- Holds a cable bundle in the middle of a drone's arm tube, at the end where it enters the frame.
- Tube bore: 43.6 mm, with a sawn edge. Datum: that end of the tube, on its axis.
- Bundle: two silicone-insulated power wires and one signal cable, together 13 mm across, running along the axis.
- The bundle must not rub on the tube's edge while the propellers shake the arm.
- Dust and spray should not pass freely between tube and frame.
- The wires warm up in use; the air outside may reach 40 °C.
- No load beyond the bundle's own weight.
- Four arms per aircraft: 20,000 pieces a year.

A soft disc that fills the bore centres the bundle and keeps it 15 mm away from the tube's sawn edge. EPDM rubber yields to the wires, damps their shaking and stands warmth and weather.

The outside is 43.5 mm, 0.1 mm under the bore, so the disc slides in without buckling and is then glued. The hole is 13 mm, the size of the bundle, and needs no slit because the wires are pulled through before their plugs go on. Three round wires do not fill a round hole, so this slows dust and spray but is not a tight seal.

I make it 6 mm thick, which gives the glue a band to hold and keeps the disc from tipping. A plain ring of constant thickness is cut from sheet on a steel-rule die, outline and hole in one stroke, with no mould to pay for.

The part in FreeCAD (millimetres):

```python
"""Root cable bush."""

import FreeCAD as App
import Part
from FreeCAD import Vector

INNER_TUBE_D = 47.625
TUBE_WALL = 2
ARM_BUNDLE_D = 13
CABLE_BUSH_T = 6
CABLE_BUSH_PLAY = 0.1


def make_ring(bore, outside, high):
    """A plain ring that stands on z = 0; with no bore, a solid disc."""
    ring = Part.makeCylinder(outside / 2, high)
    if bore:
        ring = ring.cut(Part.makeCylinder(bore / 2, high))
    return ring


tube_d = INNER_TUBE_D

result = make_ring(ARM_BUNDLE_D, tube_d - 2 * TUBE_WALL - CABLE_BUSH_PLAY, CABLE_BUSH_T)
Part.show(result)
```
